We need the motor's pinion for the brush drive of a robot vacuum.

Heights are from the motor's mounting face. The shaft is 2.3 mm thick with a flat 0.4 mm deep, which runs from 2 mm up to the shaft's end at 11.9 mm. The pinion drives a moulded gear of 52 teeth, module 0.6, 20°, profile shift −0.3, at a centre distance of 19.2 mm. That gear's teeth lie between 8 and 11.3 mm. The case's lid is at 12.3 mm. Screw heads up to 4.1 mm high come within 5.5 mm of the axis.

It turns at 7,500 rpm with 12 mN m, and 35 mN m when the brush catches a rug. The case is closed and greased. It should run quietly and stay on the shaft without extra parts. Yearly number: 60,000.

The centre distance leaves 2 × 19.2/0.6 − 52 = 12 teeth. So few would be undercut, which starts below a shift of 1 − 12/17.1 = 0.30. I use +0.3, which also matches the gear's −0.3.

Moulded acetal runs quietly in grease and needs no cutting. The teeth are 4.4 mm wide, from 7.4 to 11.8 mm, so they overlap the gear's on both sides. At peak they carry 35/3.6 = 10 N. With a form factor of 0.25 this is 10/(3.3 × 0.6 × 0.25) = 20 MPa.

Below the teeth a 5.4 mm hub goes down to 2.2 mm and passes well inside the screw heads. It lengthens the grip on the shaft to 9.6 mm. The bore is D-shaped and 0.05 mm tight. The flat carries the torque, and the press fit holds the pinion on.

CAD program (OpenSCAD, mm):

```openscad
// Roller pinion.

$fn = 96;

DRAFT = 1.0;
SHIFT = 0.3;  // profile shift of the small pinions; their wheels have the opposite
MODULE = 0.6;
COUNT = 12;
eps = 0.01;

function polar(radius, angle) = radius * [cos(angle), sin(angle)];

// Points of the arc from a through b to c.
function arc(a, b, c, steps = 12) =
    let (
        u = b - a,
        v = c - a,
        centre = a + [v.y * (u * u) - u.y * (v * v), u.x * (v * v) - v.x * (u * u)] / (2 * cross(u, v)),
        from = a - centre,
        to = c - centre,
        start = atan2(from.y, from.x),
        sweep = atan2(cross(from, to), from * to)
    )
    [for (i = [0:steps]) centre + polar(norm(from), start + sweep * i / steps)];

// Involute teeth of 20 degrees, with a tooth toward -X.
module teeth(mod, count, shift = 0) {
    pitch = mod * count / 2;
    base = pitch * cos(20);
    root = pitch + mod * (shift - 1.25);
    tip = pitch + mod * (shift + 1);
    mid = (base + tip) / 2;
    thick = mod * (PI / 2 + 2 * shift * tan(20) - 0.1);  // 0.1 module of backlash each

    function involute(r) = let (a = acos(min(base / r, 1))) tan(a) - a * PI / 180;
    function half(r) = (thick / (2 * pitch) + involute(pitch) - involute(r)) * 180 / PI;
    function flank(at, way, radii) =
        let (p = [for (r = radii) polar(r, at + way * half(r))]) arc(p[0], p[1], p[2]);

    polygon([
        for (k = [0:count - 1])
            let (at = 180 + k * 360 / count)
            each concat(
                [polar(root, at - half(base))],
                flank(at, -1, [base, mid, tip]),
                flank(at, 1, [tip, mid, base]),
                [polar(root, at + half(base))]
            )
    ]);
}

// A disc at z0, narrowing by the draft angle on its way down to z1.
module tapered_disc(diameter, z0, z1, angle = DRAFT) {
    height = z0 - z1;
    translate([0, 0, z0])
        mirror([0, 0, 1])
            cylinder(h = height, r1 = diameter / 2, r2 = diameter / 2 - height * tan(angle));
}

// Tight on a motor's shaft with a flat of 0.4.
module d_bore(d) {
    intersection() {
        circle(d = d - 0.05);
        translate([-d, -d])
            square([d + d / 2 - 0.42, 2 * d]);
    }
}

difference() {
    union() {
        translate([0, 0, 7.4])
            linear_extrude(11.8 - 7.4)
                teeth(MODULE, COUNT, SHIFT);
        tapered_disc(5.4, 7.4, 2.2);
    }
    translate([0, 0, 2.2 - eps])
        linear_extrude(11.8 - 2.2 + 2 * eps)
            d_bore(2.3);
}
```
